A turning disc carries tennis balls in pockets to a drop hole. A second ball may ride on top of the first, and the guard must keep it from following.
- Datum: the disc's axis, and the top of two fixing bosses beside the disc.
- Bosses: at radius 117.5 mm, 11 mm each side of the line through the drop hole, for 4.2 mm tapping screws.
- Drop hole: 77 mm, centred at radius 60 mm. The largest ball in a pocket reaches 31.4 mm above the bosses.
- An upright finger turns with the disc and sweeps out to radius 28.5 mm. From 46 mm above the bosses it leans outward, and passes over the drop hole.
- Balls must still roll in on both sides of the guard.
- Load: up to 57 N of balls.
- It is rained on, and felt rubs on it all day.
- 3,000 a year.

Holding back the upper ball takes a roof over the hole, but a wide one would block the way in. So the guard is a single 40 mm tongue, reaching in from the rim on one leg.

It is 1.9 mm stainless 304, laser-cut and bent twice. Balls would soon rub through a coating, and this steel needs none. Tumbling takes off the edges that would cut felt.

The tongue slopes down by 6° toward the disc's axis. Over the hole's centre its underside is about 34 mm above the bosses, so the largest ball passes with nearly 3 mm to spare. It ends at radius 48 mm, 12 mm past the hole's centre and 19 mm short of the turning finger, and its end is rounded. The guard's highest point is 41 mm above the bosses, below the height where the finger leans out.

If the whole 57 N hung on the tip, the bend at the leg would see 57 × 58 / 24 mm³ = about 140 MPa, which 304 stands.

The model, in CadQuery:

```python
"""Feed guard. Reaches over the drop hole from the rim, and turns aside any ball that rides on the one in the pocket; the floor stays open on both sides of it."""

import math
import cadquery as cq

SHEET = 1.9
GUARD_W, GUARD_FOOT, GUARD_LEG, GUARD_TONGUE, GUARD_SLOPE = 40, (108.5, 124.5), 33, 55, 6  # its foot's span is measured from the feeder's axis
GUARD_HOLES = [(117.5, -11), (117.5, 11)]

CLEAR = {3: 3.4, 4: 4.5, 5: 5.5, 6: 6.6, 8: 9}

(heel, toe), w = GUARD_FOOT, GUARD_W / 2
inner, outer = SHEET, 2 * SHEET  # radii of both bends
back = heel - outer  # the leg's face toward the drop hole
top = outer + GUARD_LEG  # the leg's upper end
slope = math.radians(GUARD_SLOPE)


def tongue(height, along):
    """A point of the tongue's section: height from the upper bend's centre, square to the tongue, and distance along it."""
    return (
        back - inner - height * math.sin(slope) - along * math.cos(slope),
        top + height * math.cos(slope) - along * math.sin(slope),
    )


# the bent sheet, seen from the side
guard = (
    cq.Workplane("XZ")
    .moveTo(toe, 0)
    .lineTo(heel, 0)
    .tangentArcPoint((back, outer), relative=False)
    .lineTo(back, top)
    .tangentArcPoint(tongue(inner, 0), relative=False)
    .lineTo(*tongue(inner, GUARD_TONGUE))
    .lineTo(*tongue(outer, GUARD_TONGUE))
    .lineTo(*tongue(outer, 0))
    .tangentArcPoint((back + SHEET, top), relative=False)
    .lineTo(back + SHEET, outer)
    .tangentArcPoint((heel, SHEET), relative=False)
    .lineTo(toe, SHEET)
    .close()
    .extrude(w, both=True)
)

# rounded corners of the foot and of the tongue
guard = guard.edges("|Z and >X").fillet(6)
tongue_normal = cq.Vector(-math.sin(slope), 0, math.cos(slope))
guard = guard.edges(cq.selectors.ParallelDirSelector(tongue_normal)).fillet(w - 2)

holes = cq.Workplane("XY").pushPoints(GUARD_HOLES).circle(CLEAR[4] / 2).extrude(8, both=True)
guard = guard.cut(holes)

result = guard
```
